- The fixed pivot by which a crank's link raises and lowers an upright plate.
- Datum: the plate's side edge, an aluminium face 15 mm wide. The stud stands out from it, its axis 5 mm from one long side of the face. Beyond that side 10 mm are free.
- The link's eye has a bush of 4 mm bore and 6 mm length, its middle 18.5 mm out. It swings a few degrees and must come off for service.
- Between plate and link the stud crosses the hollow edge of a fixed gusset, which stays at least 16 mm from its axis.
- From 22 mm out, the edge of a moving arm lies 7.9 mm above the axis.
- Load across the axis: 36 N in use. A lift that jams halfway gives 25 N x 143 / 3 = 1.2 kN.
- Wiped with isopropanol.
- Need: 20 a year.

A jammed lift, not the daily 36 N, decides this part. At the root of the 4 mm pin, 1,200 N at 3.1 mm bends a section modulus of 6.1 mm³ with about 610 MPa. Stainless 303 would yield; aged 17-4PH doesn't. I turn the stud from bar that is already aged, so no later hardening distorts it.

The body is 9 mm thick and 15.4 mm long and sets the eye at its distance. Its foot is a flange, 14 mm in diameter and 4 mm thick, that bears on the plate's edge, while an M5 thread, 10 mm long with its relief, holds it. A jammed lift needs this flange: 1,200 N at 18.5 mm tips the stud with 22 N·m, and inside its chamfer the plain body's shoulder would be a ring of only 8 mm round a 5 mm hole. Even if half of that ring pressed evenly, the aluminium would bear about 690 MPa, and it yields at about 275 MPa, so the stud would lean. Under the flange the same sum gives about 135 MPa, although 2 mm of it overhang the near side of the face. It clears the gusset's edge by at least 9 mm.

The pin is turned to 3.96 mm, a running fit in the bush. A groove for a 3.2 mm clip leaves the eye 0.3 mm of play along the pin, and the link comes off once the clip is pulled.

Two flats, 7 mm apart, let a spanner tighten the stud. The surface is blackened.

CAD program (FreeCAD, mm):

```python
"""Link stud."""

import math
import FreeCAD as App
import Part
from FreeCAD import Vector

NEAR, FAR = -1, 1  # either side of the stud's axis, along x
SIDES = (NEAR, FAR)
THREAD_RELIEF = {5: (3.8, 1.6), 6: (4.6, 2)}  # diameter, width
LINK_Y = -96.5
LINK_M = 5
EYE_W = 6
STUD_D = 9
STUD_FOOT_D = 14  # spreads a jammed lift's load on the plate's edge
STUD_FOOT_T = 4
STUD_FLATS = 7
STUD_FLAT_L = 6
STUD_PIN_D = 4
STUD_THREAD = 10
CLIP_GROOVE = 3.2
CLIP_GROOVE_W = 0.7
UPRIGHT_HALF = 78
STUD_SHOULDER = -LINK_Y - UPRIGHT_HALF - EYE_W / 2 - 0.1
STUD_GROOVE = STUD_SHOULDER + EYE_W + 0.2


def stud(d, tip, shoulder):
    """The steps of a threaded end and of the relief under its shoulder."""
    relief_d, relief_w = THREAD_RELIEF[d]
    return (d, tip, shoulder - relief_w), (relief_d, shoulder - relief_w, shoulder)


def turned(*steps):
    """Cylinders on the z axis, each (diameter, from, to)."""
    cylinders = [Part.makeCylinder(d / 2, end - start, Vector(0, 0, start)) for d, start, end in steps]
    return cylinders[0].multiFuse(cylinders[1:]).removeSplitter()


def end_rims(part):
    """The outer edges of a turned piece's two end faces."""
    ends = sorted(part.Faces, key=lambda face: face.CenterOfMass.z)
    return ends[0].OuterWire.Edges + ends[-1].OuterWire.Edges


def rims(part, d, *heights):
    """A turned piece's circular edges of diameter d at these heights."""
    circles = [edge for edge in part.Edges if isinstance(edge.Curve, Part.Circle)]
    return [edge for edge in circles for z in heights if math.isclose(edge.Curve.Radius, d / 2) and math.isclose(edge.Curve.Center.z, z, abs_tol=1e-6)]


pivot = turned(
    *stud(LINK_M, -STUD_THREAD, 0),
    (STUD_FOOT_D, 0, STUD_FOOT_T),
    (STUD_D, STUD_FOOT_T, STUD_SHOULDER),
    (STUD_PIN_D - 0.04, STUD_SHOULDER, STUD_GROOVE),
    (CLIP_GROOVE, STUD_GROOVE, STUD_GROOVE + CLIP_GROOVE_W),
    (STUD_PIN_D - 0.04, STUD_GROOVE + CLIP_GROOVE_W, STUD_GROOVE + 2),
)
pivot = pivot.makeChamfer(0.5, [*end_rims(pivot), *rims(pivot, STUD_FOOT_D, 0, STUD_FOOT_T), *rims(pivot, STUD_D, STUD_SHOULDER)])
for side in SIDES:  # spanner flats
    corner = Vector(side * STUD_FLATS - STUD_FLATS / 2, -STUD_D / 2, STUD_SHOULDER - STUD_FLAT_L)
    pivot = pivot.cut(Part.makeBox(STUD_FLATS, STUD_D, 2 * STUD_FLAT_L, corner))

result = pivot
Part.show(result)
```
